- A tyre for a small robot car that steers by skidding: it must grip going forward yet scrub sideways on every turn.
- Datum: the wheel's middle plane, on the axle.
- Rolling diameter: 68 mm, which sets the car's height.
- Rim: seat 47 mm in diameter and 22.8 mm wide, between flanges 53 mm in diameter.
- The car's floor plate is 17.5 mm inboard of the datum.
- Load: 2.7 N as a rule, 6.5 N when the car stands on two wheels; drive torque up to 0.08 N m.
- Pupils fit it by hand, with no glue.
- Smooth floors and carpet, indoors.
- 4,000 a year.

Natural rubber gives the grip and stretches enough to go over a 53 mm flange by hand. It is pressed in a mould round a loose core, and one bead is peeled over to free the core.

The beads are 45.6 mm inside, 3% smaller than their seat, so their own tension holds them without glue. They fill the 22.8 mm between the flanges, which keeps the tyre from walking sideways in a turn.

The carcass is hollow, with a wall of 1.7 mm under the middle tread groove and at least 1.5 mm under the outer two, so it can give a little on uneven floors and uses less rubber. How far it sinks under 6.5 N is to be tested.

At 25.4 mm wide it stays 4.8 mm from the floor plate. Three grooves round the tread and 24 cross grooves on each side make four rows of blocks. They are at most 1.1 mm deep, so the blocks stay stiff when scrubbed. Rounded shoulders ease the sideways slide.

CAD program (CadQuery, mm):

```python
"""Tyre. A hollow carcass with four rows of blocks; the origin lies in its middle."""

import math
import cadquery as cq

TYRE_D, TYRE_W, TYRE_SHOULDER, TYRE_BULGE_D = 68, 25.4, 3, 57.5
TYRE_WALL, BEAD_T = 1.7, 2.1
TYRE_STRETCH = 0.7  # on the radius: the beads are 3% smaller than their seat
TREAD_BLOCKS, TREAD_GROOVE, TREAD_ROW, TREAD_SLANT = 24, 1.8, 7.5, 28
TREAD_DEPTH, CROSS_DEPTH = 0.9, 0.75
RIM_D, RIM_W, RIM_FLANGE = 53, 26, 1.4
BARREL_D = 47
FLANGE_SLOPE = 0.2
BEAD_Z = RIM_W / 2 - RIM_FLANGE - FLANGE_SLOPE


def tyre_section(radius, half_width, bead_half_width, shoulder, *bulge):
    """A round-shouldered section that narrows to its beads, past the points of its bulge; its crown is an arc about the wheel's centre."""
    edge_r = math.sqrt(radius**2 - half_width**2)
    bead_r, flange_r = BARREL_D / 2 - TYRE_STRETCH, RIM_D / 2
    side = [*bulge, (flange_r, bead_half_width + FLANGE_SLOPE), (bead_r, bead_half_width)]
    section = cq.Sketch().arc((edge_r, -half_width), (radius, 0), (edge_r, half_width))
    for point in [*side, *[(r, -z) for r, z in reversed(side)]]:
        section = section.segment(point)
    return section.close().assemble().vertices(">X").fillet(shoulder).reset()


radius, half = TYRE_D / 2, TYRE_W / 2
row_drop = radius - math.sqrt(radius**2 - TREAD_ROW**2)
slant = TREAD_ROW * math.tan(math.radians(TREAD_SLANT))

# The cross grooves of one side: slanted beside the middle groove, square over the shoulder
run = cq.Vector(-row_drop, slant, TREAD_ROW - 0.2)
slanted_end = (
    cq.Workplane("XY", origin=(radius - CROSS_DEPTH, -slant, 0.1))
    .rect(3, TREAD_GROOVE, centered=(False, True))
    .val()
)
floor = radius - row_drop - CROSS_DEPTH
grooves = (
    cq.Workplane("XZ")
    .polyline([
        (floor, TREAD_ROW + 0.1),
        (radius + 1, TREAD_ROW + 0.1),
        (radius + 1, half + 1),
        (floor - 4, half + 1),
        (floor - 0.8, half - 2.2),
    ])
    .close()
    .extrude(TREAD_GROOVE / 2, both=True)
    .union(cq.Solid.extrudeLinear(slanted_end, [], run))
)

outside = (
    cq.Workplane("XZ")
    .placeSketch(tyre_section(radius, half, BEAD_Z, TYRE_SHOULDER, (TYRE_BULGE_D / 2, half)))
    .revolve(360, (0, 0, 0), (0, 1, 0))
)
inside = (
    cq.Workplane("XZ")
    .placeSketch(tyre_section(radius - TREAD_DEPTH - TYRE_WALL, half - TYRE_WALL, BEAD_Z - BEAD_T, TYRE_SHOULDER - 1))
    .revolve(360, (0, 0, 0), (0, 1, 0))
)
rings = (
    cq.Workplane("XZ")
    .pushPoints([(radius - TREAD_DEPTH, 0), *[(radius - TREAD_DEPTH - row_drop, side * TREAD_ROW) for side in (1, -1)]])
    .rect(3, TREAD_GROOVE, centered=(False, True))
    .revolve(360, (0, 0, 0), (0, 1, 0))
)
tyre = outside.cut(inside).cut(rings)

for cutter, start in ((grooves, 0.3), (grooves.mirror("XY"), 0.8)):
    cutters = [
        solid.rotate(cq.Vector(0, 0, 0), cq.Vector(0, 0, 1), (start + i) * 360 / TREAD_BLOCKS)
        for i in range(TREAD_BLOCKS)
        for solid in cutter.solids().vals()
    ]
    tyre = tyre.cut(cq.Compound.makeCompound(cutters))

result = tyre
```
